Six small drive spindles in a robot hand each need a bearing at their motor end that also sets their end play; 6,000 a year.

Datum: the gearhead's mounting face, z = 0, with z along the spindle.
- Housing: aluminium, with an M8 × 0.5 internal thread from z = 3.6 to 7.3, entered from the motor side before the motor is fitted.
- Gearhead nose: ends at z = 3.5.
- Spindle: steel journal of 3.94 mm diameter from z = 4 to 6.5, then a collar of 4.8 mm.
- The bearing stops the collar at z = 6.5. End play is set to 0.03 mm by hand at the bench, with access only from the motor side.
- Axial load up to 120 N against the collar, at up to about 1,600 rpm, greased.

The end play has to be set by feel, so the bearing is itself a threaded plug: on a 0.5 mm pitch, 0.03 mm is about a 22° turn. Medium-strength thread lock, put on the thread only before the bush goes in, then holds the setting. I turn it in phosphor bronze, which runs well against a steel journal. Thread, bore and thrust face are cut in one chucking, so the face is square to the thread.

The bore is 4 mm, giving the journal 0.06 mm of play. The collar bears on a ring between 4 and 4.8 mm: 120 N on 5.5 mm² is 22 MPa.

At 2.7 mm long, the bush keeps about four full threads between its chamfers and stops 0.3 mm short of the gearhead's nose, so the motor never touches it. A slot across the motor-side face, 1.6 mm wide and 0.6 mm deep, takes the setting tool. The journal's end stands 0.4 mm proud of the slot's floor, so the tool is a forked blade, with 4.2 mm between its prongs and no more than 7.3 mm across them. Both ends of the thread are chamfered 0.3 mm to start cleanly.

The part in OpenSCAD (millimetres):

```openscad
// Thrust bush. Here z = 0 is its slotted face, toward the motor, which lies 3.8 mm from the gearhead's mounting face.

$fn = 96;
eps = 0.01;

LEAD_IN = 0.3;
JOURNAL_D = 4;

// the threaded bronze bush at a spindle's near end, which sets its end play
GLAND_THREAD = 8;
GLAND_Z = [3.8, 6.5];
GLAND_SLOT = [1.6, 0.6];  // width, depth

GLAND_LENGTH = GLAND_Z[1] - GLAND_Z[0];

// (radius, length) of a threaded plug.
function chamfered(d, length) = [
    [d / 2 - LEAD_IN, 0],
    [d / 2, LEAD_IN],
    [d / 2, length - LEAD_IN],
    [d / 2 - LEAD_IN, length]
];

module gland() {
    width = GLAND_SLOT[0];
    depth = GLAND_SLOT[1];
    difference() {
        rotate_extrude()
            polygon(concat(
                [[JOURNAL_D / 2, 0]],
                chamfered(GLAND_THREAD, GLAND_LENGTH),
                [[JOURNAL_D / 2, GLAND_LENGTH]]
            ));
        translate([-5, -width / 2, -eps])
            cube([10, width, depth + eps]);
    }
}

gland();
```
